- Level pivot from which a glass gripper hangs and sways by 4 degrees each way.
- Supports: two fixed steel cheeks, each 8 thick with a 16 mm reamed hole, outer faces 78 apart.
- Between them: a steel bush, 16 mm bore, 61.6 long, welded into the gripper's frame.
- Load: 11.8 kN down at one cheek and about 8 kN up at the other, steady while a pane is carried.
- The part must come out from one side with hand tools, and must not work loose.
- Each machine has one; 20 machines a year.

Shear is small: 11.8 kN on a 15.9 mm pin is 59 N/mm2. Bending decides. The cheek's force acts in the middle of its 8 mm, and the bush answers a few millimetres inside its mouth. With a lever of about 9 mm, 11,800 x 9 / 395 mm3 = 270 N/mm2. S355 would leave little over that, so the pin is 42CrMo4, quenched and tempered.

The shank is 0.1 under the holes. The bush is welded in after reaming and may draw a little, and a closer pin could jam.

A head 22 across and 5 thick stops it at one cheek. The shank is 79 long, stands 1 out of the far cheek, and is tapped M8 there for a screw with a large washer. The screw goes in with thread lock, as the swaying bush can turn the pin and work a plain screw loose.

The head has two flats, 19 across, milled over its full 5 mm for a second spanner. With a round head and the gripper propped, the pin would turn with the screw, and one spanner could neither tighten nor free it.

The shank is 1 longer than the cheeks are wide, so that the washer seats on the pin and not on the cheek. A flush shank would leave nothing for tolerance: plate of 8 can come a few tenths thicker, and the screw would then draw the cheeks in until their outer faces are 78 apart. With cheeks of 8.2 that would leave 78 - 16.4 = 61.6 between them, and they would grip the bush. At 79 the same cheeks keep their 62 between them, measure 62 + 16.4 = 78.4 over their outer faces, and leave 0.6 to the washer.

It is turned from bar against the tailstock, milled on the head and zinc plated.

The part in CadQuery (millimetres):

```python
"""Sway pin."""

import cadquery as cq

PITCH = 1.25  # of the M8 thread
BREAK = 0.5  # chamfer on turned edges
WELDED_PLAY = 0.1
CHEEK_T = 8
CHEEK_IN = 31
SWAY_PIN = 16

d = SWAY_PIN - WELDED_PLAY
length = 2 * (CHEEK_IN + CHEEK_T) + 1  # the washer seats on the pin, clear of the cheek
head = 22
head_t = 5
flats = 19  # across, for a second spanner
thread = 8
thread_depth = 2 * thread + 2

shank = cq.Workplane("XY").circle(d / 2).extrude(-length).faces("<Z").edges().chamfer(BREAK)

pin = (
    cq.Workplane("XY")
    .circle(head / 2)
    .extrude(head_t)
    .edges("%CIRCLE")
    .chamfer(BREAK)
    .intersect(cq.Workplane("XY").rect(2 * head, flats).extrude(head_t))
    .union(shank)
)

# Blind thread, with the tap drill's hole three pitches deeper.
end = cq.Workplane("XY", origin=(0, 0, -length))
pin = pin.cut(end.circle(thread / 2).extrude(thread_depth))
pin = pin.cut(end.circle(round(thread - PITCH, 1) / 2).extrude(thread_depth + 3 * PITCH))

result = pin
```
